Seven times in each coolant pump, a loose PTFE sealing ring lies on a chamber floor round an impeller's eye. Design the piece that keeps it there but lets it move 0.5 mm to any side.

Datum is the floor's top face, on the shaft axis.

- Floor: stainless 304, 0.8 mm, with a 33 mm hole. Welds of other parts begin at 67.9 mm diameter.
- Sealing ring: 31 mm bore, 40.7 mm outside, 1 mm thick.
- Impeller: its eye, 30.6 mm outside, turns inside the ring at 3,500 rpm. Its flat underside is 4.9 mm above the floor.

When the motor is taken off, the pump's rotor sinks and comes to rest on these pieces with about 8 N in all. It may sink 3 mm at most.

It sits in water-based coolant with fines, up to 60 °C. Yearly need: 56,000.

The sealing ring needs a cage with a lid, yet it cannot be welded in: the heat would spoil PTFE. So the retainer starts as an open, flanged cup, drawn from 0.5 mm stainless 304. It is laser welded to the floor, the ring is laid in, and only then is the lip rolled over.

Inside, the cup is 41.7 mm wide, which gives the ring its 0.5 mm to each side, and 1.4 mm high, so the ring lies 0.4 mm free. The lip closes to 38 mm. It covers the ring by 1.35 mm when central and still by 0.85 mm when the ring is fully to one side.

With the lip's thickness the retainer stands 1.9 mm high. That leaves 4.9 − 1.9 = 3 mm below the impeller, exactly what the rotor may sink.

The 56 mm flange gives the weld a flat land and stays nearly 6 mm inside the other welds.

CAD program (CadQuery, mm):

```python
"""Ring retainer."""

import cadquery as cq

RETAINER_D, RETAINER_LIP, RETAINER_CUP, RETAINER_T, RETAINER_H = 56, 38, 41.7, 0.5, 1.4
BEND = 0.3  # inside bend radius

cup = RETAINER_CUP / 2

result = (
    cq.Workplane("XZ")
    # underside, from the lip out to the rim
    .moveTo(RETAINER_LIP / 2, RETAINER_H)
    .lineTo(cup - BEND, RETAINER_H)
    .tangentArcPoint((cup, RETAINER_H - BEND), relative=False)
    .lineTo(cup, RETAINER_T + BEND)
    .tangentArcPoint((cup + RETAINER_T + BEND, 0), relative=False)
    .lineTo(RETAINER_D / 2, 0)
    # top side, back to the lip
    .lineTo(RETAINER_D / 2, RETAINER_T)
    .lineTo(cup + RETAINER_T + BEND, RETAINER_T)
    .tangentArcPoint((cup + RETAINER_T, RETAINER_T + BEND), relative=False)
    .lineTo(cup + RETAINER_T, RETAINER_H - BEND)
    .tangentArcPoint((cup - BEND, RETAINER_H + RETAINER_T), relative=False)
    .lineTo(RETAINER_LIP / 2, RETAINER_H + RETAINER_T)
    .close()
    .revolve(360, (0, 0, 0), (0, 1, 0))
)
```
